Eleven discs on a hammer mill's shaft carry the pins on which the hammers swing. That is 220 a year.

The shaft's seat is 160 mm, with a key 40 mm wide that stands up to 89 mm from the axis. Rings of 200 mm outside diameter space the discs at 151 mm pitch, and two nuts clamp the stack, whose length must come out the same on every rotor. Small balance weights are welded to the end discs.

Four pins of 32 mm, 1,525 mm long, pass through all discs at radius 320, a quarter turn apart. For coarse grinding they move to radius 312. The end discs turn inside wall liners of 380 mm bore radius.

Speed is 1,785 rpm, either way. Between two discs each pin carries three hammers of 15.4 kN, and about 18 kN from its own mass and its spacers.

Each hole takes the pull of one bay: 3 x 15.4 + 18 = 64 kN. In 15 mm plate that is 64,000 / (32 x 15) = 133 MPa under the pin. With a radius of 375 mm, 38.75 mm of metal remain outside the hole, so tearing out gives 64,000 / (2 x 38.75 x 15) = 55 MPa in shear. S355 carries both and still takes the welded balance weights. The rim clears the liners by 5 mm.

The two pin circles differ by only 8 mm, so their holes would run into each other. I turn the inner four by 45 degrees.

The disc is laser-cut. Bore and 32.5 mm pin holes are then machined in one setting, because a long pin has to pass eleven discs in line. The hub is faced by 0.5 mm on both sides over 204 mm, which seats the 200 mm rings and fixes the stack's length. The keyway is broached, with 0.4 mm over the key.

CAD program (OpenSCAD, mm):

```openscad
// Rotor disc.

$fn = 360;

PIN_R = 320;
COARSE_PIN_R = 312;
ROWS = 4;
DISC_R = 375;  // the end discs run 5 clear inside the bore of the wall liners
DISC_T = 15;
DISC_HUB_D = 204;
DISC_FACING = 0.5;  // both sides of a disc's hub are faced, so the stack's length doesn't follow the plate's thickness
BODY_D = 160;
KEY_W = 40;
KEY_RISE = 9.4;
PIN_HOLE = 32.5;

// In the bore of a disc or ring.
module keyway() {
    translate([-KEY_W / 2, 0])
        square([KEY_W, BODY_D / 2 + KEY_RISE]);
}

// A ring of round holes, one per row of pins.
module pin_holes(r, start) {
    for (i = [0 : ROWS - 1])
        rotate(start + i * 360 / ROWS)
            translate([r, 0])
                circle(d = PIN_HOLE);
}

module disc() {
    difference() {
        linear_extrude(DISC_T)
            difference() {
                circle(DISC_R);
                circle(d = BODY_D);
                keyway();
                pin_holes(PIN_R, 90);  // fine grinding
                pin_holes(COARSE_PIN_R, 180 / ROWS);  // coarse grinding
            }
        for (z = [0, DISC_T])
            translate([0, 0, z])
                cylinder(d = DISC_HUB_D, h = 2 * DISC_FACING, center = true);
    }
}

disc();
```
